Four upright rods keep a rising carrier plate in line while it lifts a cage by 60 mm. Take the plate's underside, lowered, as zero. The plate has an 11.5 mm hole over each rod. Below it, a fixed guide block spans 10 to 60 mm and holds a self-aligning ball bush of 20 mm bore, 42 mm long and centred at 35 mm. If the plate sinks 2 mm below its lowered place, it lands on the top of the fixed walls. A fixed stop face lies 64 mm down; a 23 mm washer under the rod must reach it after 62 mm of travel. Braking puts about 200 N sideways on each rod with the lift raised, and the stop pulls with up to 4.2 kN. The rod must settle where its bush puts it before it is tightened. The yearly need is 1,200.

Balls run on this rod, so it is cut from 20 mm hardened and ground shaft; only its ends are worked. The length follows from the stop: 64 + 62 = 126 mm.

The upper end is tapped M10, 22 mm deep. The screw has 1.5 mm of play in the plate's 11.5 mm hole, so the rod hangs loose, finds its bush and is then clamped. Two flats, 17 mm across and 9 mm long, hold it against turning. They end 1 mm above the guide block when lowered. With the plate down on the walls they dip 1 mm into the block, still 3 mm short of the bush, so the balls never meet them.

The foot is tapped M8, 16 mm deep, for the stop washer's screw, which takes 4.2 kN easily.

Raised, the plate is 95 mm above the bush's centre. 200 N bends the rod by 19 N m, about 30 MPa at the flats, and it gives 200 × 95³ / (3 × 210,000 × 7,854) = 0.03 mm.

The model, in build123d:

```python
"""Guide rod. Its foot is z = 0 and its top, z = 126, meets the carrier plate's underside.

CARRIER_Z, GUIDE_Z, GUIDE_FOOT and ROD_FOOT are heights above the floor, with the lift lowered.
"""

from build123d import *

SHAFT_PLAY = 0.05
LEAD = 0.5
PITCH = {3: 0.5, 4: 0.7, 5: 0.8, 6: 1, 8: 1.25, 10: 1.5}
STROKE = 60
OVERRUN = 2
CARRIER_Z = 228
GUIDE = (54, 50, 41)
GUIDE_Z = 193
ROD_D = 20
ROD_FLATS = (17, 9)  # across and long: for a spanner, just under the carrier and clear of the bush
GUIDE_BUSH = 32
GUIDE_FOOT = GUIDE_Z - GUIDE[1] / 2
STOP_RING = [(38, 4), (GUIDE_BUSH - SHAFT_PLAY, 2.5)]
ROD_FOOT = GUIDE_FOOT - STOP_RING[0][1] - STROKE - OVERRUN  # its washer on the stop ring is the upper hard stop, the walls' top the lower
SIDES = (-1, 1)
DOWN = (Align.CENTER, Align.CENTER, Align.MAX)


def stepped(steps, bore=0):
    """The half section of a turned piece from (diameter, length) steps up z, with a lead-in at each end."""
    points, z = [], 0
    for d, long in steps:
        points += [(d / 2, z), (d / 2, z + long)]
        z += long
    with BuildSketch(Plane.XZ) as section:
        with BuildLine():
            Polyline((bore / 2, 0), *points, (bore / 2, z), close=True)
        make_face()
        chamfer([v for v in section.vertices() if v.X > 0.01 and min(v.Y, z - v.Y) < 0.01], LEAD)
    return section.sketch


def tapped(m, deep, *mouths):
    """Blind tapped holes that run down -z from each mouth, drilled three pitches deeper."""
    with BuildPart() as cut:
        with Locations(*mouths):
            Cylinder(m / 2, deep, align=DOWN)
            Cylinder(round(m - PITCH[m], 1) / 2, deep + 3 * PITCH[m], align=DOWN)
    return cut.part


def at(x=0, y=0, z=0, turn=0):
    return Location((x, y, z), (0, 0, turn))


def under(x=0, y=0, z=0):
    """Upside down."""
    return Location((x, y, z), (180, 0, 0))


ROD_L = CARRIER_Z - ROD_FOOT

with BuildPart() as rod:
    revolve(stepped([(ROD_D, ROD_L)]), Axis.Z)
    add(tapped(8, 16, under()), mode=Mode.SUBTRACT)
    add(tapped(10, 22, at(z=ROD_L)), mode=Mode.SUBTRACT)
    with Locations(*[(0, s * (ROD_FLATS[0] + ROD_D) / 2, ROD_L) for s in SIDES]):
        Box(ROD_D, ROD_D, ROD_FLATS[1], align=DOWN, mode=Mode.SUBTRACT)

result = rod.part
```
